The rear of a robot's wrist is open for its motor and must be closed against fingers and dust. Measured from the wrist's bend axis, the flat rear face lies 40 mm back and has a nearly rectangular outline, 50 mm wide and 90 high. Four M3 threads, 6.5 mm deep, lie 20.5 mm to each side and 28 mm above and below the centre. The motor stands 1 mm out of the face, and its power wires loop across behind it to a height of 10 mm. The wrist swings in the middle of a fork, between cheeks 62 mm apart, that leaves it a radius of 68 mm about the bend axis. Apart from knocks there is no load; the arm works indoors, and 400 caps are needed yearly.

Only 28 mm lies between the joint face and the limit of the swing, and the corners have less because they swing. The cap is 18 mm high, so its crown is 58 mm from the axis. The crown is drawn in to 30 × 58 mm, which keeps the rounded shoulders at about 66 mm. With a 3.3 mm wall, 14.7 mm remains inside for the 10 mm wire loop.

It is cast in sand in A356, like any small curved shell for which a mould wouldn't pay at 400 a year, then faced, drilled, tumbled and painted.

The screws clamp 3.5 mm. Their heads sit in Ø9 scallops that are open to the side, where the heads stand about 1 mm out of the sloping flank. They reach 23.3 mm from the middle and the fork's cheeks begin at 31 mm, so they pass with over 7 mm to spare. Bosses of 7.3 mm radius keep 2.8 mm of metal between the scallops and the inside.

The model, in CadQuery:

```python
"""Wrist cap. z = 0 is the joint face, 40 mm behind the bend axis; z points to the rear, x across the wrist and y down."""

import math
from itertools import accumulate
import cadquery as cq

CLEARANCE = {2: 2.4, 2.5: 2.9, 3: 3.4, 4: 4.5, 5: 5.5, 10: 11}
STOCK = 2
COVER_WALL = 3.3
THIN_COVER_GRIP = 3.5
SCALLOP_D = 9
COVER_BOSS_R = 7.3
WRIST_CAP_RIM = (25, -45, 45, 4.5)
WRIST_CAP_HEIGHT, WRIST_CAP_CROWN = 18, (15, -29, 29, 3.5)
WRIST_CAP_BULGE = (0.3, 0.96)
WRIST_CAP_SCREWS = [(y, z) for y in (-20.5, 20.5) for z in (-28, 28)]


def inset(outline, distance):
    """The points of a smooth closed outline, moved inward."""
    points = [cq.Vector(*p) for p in outline]
    sense = math.copysign(1, sum(a.cross(b).z for a, b in zip(points, points[1:] + points[:1])))
    moved = []
    for a, p, b in zip(points[-1:] + points, points, points[1:] + points[:1]):
        before, after = p - a, b - p
        along = (before * (1 / before.Length ** 2) + after * (1 / after.Length ** 2)).normalized() * (sense * distance)
        moved.append((p.x - along.y, p.y + along.x))
    return moved


def blend(first, second, share):
    return [(a + (c - a) * share, b + (d - b) * share) for (a, b), (c, d) in zip(first, second)]


def sections(rings):
    """Wires for a loft: a closed spline through each ring of points, in arcs of six points that answer to each other."""
    steps = [0.0, *accumulate(math.dist(a, b) for a, b in zip(rings[0], rings[0][1:] + rings[0][:1]))]
    wires = []
    for ring in rings:
        points = [cq.Vector(*p) for p in ring]
        curve = cq.Edge.makeSpline(points, periodic=True, parameters=steps)._geomAdaptor()
        points.append(points[0])
        arcs = []
        for i in range(0, len(ring), 6):
            knots = steps[i:i + 7]
            a, b = knots[0], knots[-1]
            arcs.append(cq.Edge.makeSpline(
                points[i:i + 7],
                tangents=[cq.Vector(curve.DN(u, 1)) * (b - a) for u in (a, b)],
                parameters=[(u - a) / (b - a) for u in knots],
                scale=False,
            ))
        wires.append(cq.Wire.assembleEdges(arcs))
    return wires


def oval(half_width, bottom, top, fullness):
    """A section between an ellipse and a rectangle, as points (y, z)."""
    turns = [math.radians(15 * k - 75) for k in range(24)]
    reach = [(abs(math.cos(t)) ** fullness + abs(math.sin(t)) ** fullness) ** (-1 / fullness) for t in turns]
    return [(half_width * r * math.cos(t), (top + bottom) / 2 + (top - bottom) / 2 * r * math.sin(t) * (1 - 0.03 * (fullness - 2) * (r * math.cos(t)) ** 2)) for t, r in zip(turns, reach)]


def from_behind(points):
    return [(y, -z) for y, z in points]


def pillow(wall=0):
    """The loft from the cap's rim to its crown, beginning under the joint face."""
    rim, crown = from_behind(oval(*WRIST_CAP_RIM)), from_behind(oval(*WRIST_CAP_CROWN))
    knee = blend(rim, crown, WRIST_CAP_BULGE[0])
    rim, knee, crown = inset(rim, wall - 0.3), inset(knee, wall), inset(crown, wall / 3)
    low, rings = -STOCK - bool(wall), []
    for t in (k / 6 for k in range(7)):
        outline = blend(blend(rim, knee, t), blend(knee, crown, t), t)
        rise = 2 * t * (1 - t) * WRIST_CAP_BULGE[1] + t * t
        z = low + rise * (WRIST_CAP_HEIGHT - wall - low)
        rings.append([(x, y, z) for x, y in outline])
    return cq.Workplane(obj=cq.Solid.makeLoft(sections(rings)))


screws = from_behind(WRIST_CAP_SCREWS)

# Round bosses that stand in the room
boss = cq.Solid.makeCone(COVER_BOSS_R, COVER_BOSS_R + 50 * math.tan(math.radians(2)), 50)
bosses = (
    cq.Workplane("XY", origin=(0, 0, -2 * STOCK))
    .pushPoints(screws)
    .eachpoint(lambda place: boss.moved(place), True)
)
room = pillow(COVER_WALL).cut(bosses)

below = cq.Workplane("XY", origin=(0, 0, -10)).rect(1000, 1000).extrude(10)
screw_seats = cq.Workplane("XY", origin=(0, 0, THIN_COVER_GRIP)).pushPoints(screws).circle(SCALLOP_D / 2).extrude(30)
screw_holes = cq.Workplane("XY").pushPoints(screws).circle(CLEARANCE[3] / 2).extrude(THIN_COVER_GRIP + 0.5)

result = pillow().cut(room).cut(below).cut(screw_seats).cut(screw_holes)
```
